- Middle plate of a miniature diaphragm air pump: pump chamber on one face, valve seats on the other. Target: 20 kPa blocked. 10,000 a year.
- Datum: diaphragm face at z = 0, chamber centre at x = y = 0.
- Frame below: 28.5 x 23.5 mm face from x = -12 to x = 16.5, of which this plate covers 24 x 23.5 mm, four pilot holes on 19 x 18 mm for 2.2 mm screws. The diaphragm's rim lies between 16 and 20 mm across and must be pressed flat.
- Moving into the chamber: a 7 mm disc that reaches z = 1.8, and on it a 3.2 mm screw head that reaches z = 3.2.
- Rubber valve sheet above: 20.6 x 18.6 mm with round ends, 0.5 thick, with a 3.0 mm hole at x = -5.5. Flaps of 3.4 mm at (3.5, -4) and (3.5, 4): the first opens toward this plate, the second closes on it.
- Port cover on top, with a 3.0 mm hole at x = -5.5, 2 deep. Round each flap it has a bead 0.12 high, 6.0 mm across inside and 7.4 mm outside, which squeezes the sheet against this plate and seals it.

Dead volume sets the vacuum, so the chamber follows what moves in it. It is 16 mm across and 2.2 deep, which leaves 0.4 mm over the disc at the end of its stroke. Only the screw head needs more, so it gets its own pocket, 4.4 mm across and down to 3.7, with 0.5 mm to spare. The chamber's sides slope at 25 degrees to take out the unswept corner.

That pocket fixes the thickness. With 1.3 mm of floor left and a 0.5 mm recess for the sheet, the plate is 5.5 mm.

The two ports are 1.8 mm. Round the first I sink a room 5.4 mm across and 1 mm deep for its flap to open into. Round the second the face stays flat, as the flap's seat.

A 2.8 mm dowel passes through the sheet and 1 mm into the cover. Being off centre, it stops the sheet from going in end for end. ABS moulds flat enough for the seats, and every feature draws straight out, without slides.

The part in build123d (millimetres):

```python
"""Chamber plate."""

from build123d import *

RIB_DRAFT = 0.6
PUMP_W = 23.5
HEAD_L = 24
HEAD_SCREWS = (19, 18)
PLATE_T = 5.5
CHAMBER_D = 16
CHAMBER_H = 2.2
RUBBER = (21, 19)
SHEET_T = 0.5
DOWEL_X = -5.5
DOWEL_D = 2.8
FLAP_X = 3.5
FLAP_Y = 4
RELIEF_D = 5.4
UP = (Align.CENTER, Align.CENTER, Align.MIN)


def head_slab(thick):
    with BuildPart() as slab:
        with BuildSketch():
            RectangleRounded(HEAD_L, PUMP_W, 0.6)
        extrude(amount=thick, taper=RIB_DRAFT)
        with GridLocations(*HEAD_SCREWS, 2, 2):
            Cone(1.15, 1.25, thick, align=UP, mode=Mode.SUBTRACT)
    return slab.part


with BuildPart() as plate:
    add(head_slab(PLATE_T))
    with BuildSketch():
        Circle(CHAMBER_D / 2)
    extrude(amount=CHAMBER_H, taper=25, mode=Mode.SUBTRACT)
    Cylinder(2.2, 3.7, align=UP, mode=Mode.SUBTRACT)
    with BuildSketch(Plane.XY.offset(PLATE_T)):
        SlotOverall(*RUBBER)
    extrude(amount=-SHEET_T, mode=Mode.SUBTRACT)
    with Locations((DOWEL_X, 0, PLATE_T - SHEET_T)):  # keys sheet and cover
        Cone(DOWEL_D / 2, DOWEL_D / 2 - 0.1, SHEET_T + 1, align=UP)
    with Locations((FLAP_X, -FLAP_Y, PLATE_T)):  # room for the suction flap
        CounterBoreHole(0.9, RELIEF_D / 2, SHEET_T + 1)
    with Locations((FLAP_X, FLAP_Y, PLATE_T)):  # seat of the pressure flap
        Hole(0.9)

result = plate.part
```
